- Gives a linear guide a flat, stiff face under a beam of 1.52 mm folded sheet.
- Datum: middle of the beam's top front edge; x right, y back. The beam is 68 mm deep.
- Rail: 420 mm long, 12 wide, centred at x −12, y 16. Holes every 25 mm; M3 screws reach 4.5 mm into the seat.
- Beam fastenings: M3 screws from above at y 43, x −164, −8 and 148. More may be added over the rail if nothing stands proud of either face.
- Two M4 countersunk handle screws pass upward at x ±64, y 43.
- M4 buffer studs, 6.5 mm long, at y 28.5, x −226.7 and 164.7.
- Worst load: 100 N down at y −79, on the carriage.
- 400 a year; indoors.

The load hangs far in front, so the seat wants to tip forward about its rear edge at y 49.3. That moment is 100 × 128 = 12,800 N mm. Screws at y 43 alone would have a lever of 6.3 mm and see 2,000 N between them. Four studs at y 16, right over the rail, have 33 mm and see 385 N.

Their nuts would foul the rail, so each sits in a well 9 mm across and 3.5 mm deep, which the rail then covers. The studs lie midway between the rail screws in use, which take every second hole, 50 mm apart.

The bar is 7 mm thick. It holds the 4.5 mm of rail screw, the buffer studs and the sunk heads of the handle screws, and still leaves a floor above the nut wells. It is sawn 440 mm long from 41.3 mm flat bar of 6061-T6. The rail's face and every hole are cut in one set-up, so they agree.

CAD program (CadQuery, mm):

```python
"""Rail seat. x and y run from the brief's datum; z = 0 is the lower face, which takes the rail, 8.52 below that datum."""

import cadquery as cq

CLEAR = {3: 3.4, 4: 4.5, 5: 5.5}  # ISO 273, medium
SINK = {3: 6.8, 4: 9}  # countersinks for ISO 10642
RAIL_PITCH = 25
BLOCK_L = 45.4
BELT_OFF = 27
BUFFER_D = 12
OVERRUN = 2
HANDLE_SPAN = 128
X_TRAVEL = 330
HEAD_X = 134
X_BELT_Y = 43
SEAT_X = -12
SEAT_L = 440
SEAT_W = 41.275
SEAT_T = 7
SEAT_FRONT = 8
SEAT_SCREWS = [-8 + k * 156 for k in (-1, 0, 1)]
RAIL_Y = X_BELT_Y - BELT_OFF
RAIL_HOLES = [k * RAIL_PITCH for k in range(-8, 9)]
RAIL_SCREWS = RAIL_HOLES[::2]
SEAT_STUDS, NUT_WELL_D, NUT_WELL = [(SEAT_X + x, RAIL_Y) for x in (-175, -75, 75, 175)], 9, 3.5  # flush studs carry the seat right over the rail
X_REACH = BLOCK_L / 2 + OVERRUN + BUFFER_D / 2
X_BUFFERS = [(x, RAIL_Y + 12.5) for x in (HEAD_X - X_TRAVEL - X_REACH, HEAD_X + X_REACH)]
SEAT_TAPPED = [(SEAT_X + x, RAIL_Y) for x in RAIL_SCREWS] + [(x, X_BELT_Y) for x in SEAT_SCREWS]

seat = (
    cq.Workplane("XY")
    .moveTo(SEAT_X, SEAT_FRONT + SEAT_W / 2)
    .rect(SEAT_L, SEAT_W)
    .extrude(SEAT_T)
    .pushPoints(SEAT_TAPPED)
    .circle(3 / 2)
    .cutBlind(SEAT_T)
    .pushPoints(X_BUFFERS)
    .circle(4 / 2)
    .cutBlind(SEAT_T)
)

# seen from below, y is reversed
seat = (
    seat.faces("<Z")
    .workplane(origin=(0, 0, 0))
    .pushPoints([(x, -y) for x, y in SEAT_STUDS])
    .cboreHole(CLEAR[3], NUT_WELL_D, NUT_WELL)
    .pushPoints([(k * HANDLE_SPAN / 2, -X_BELT_Y) for k in (-1, 1)])
    .cskHole(CLEAR[4], SINK[4], 90)
)

result = seat
```
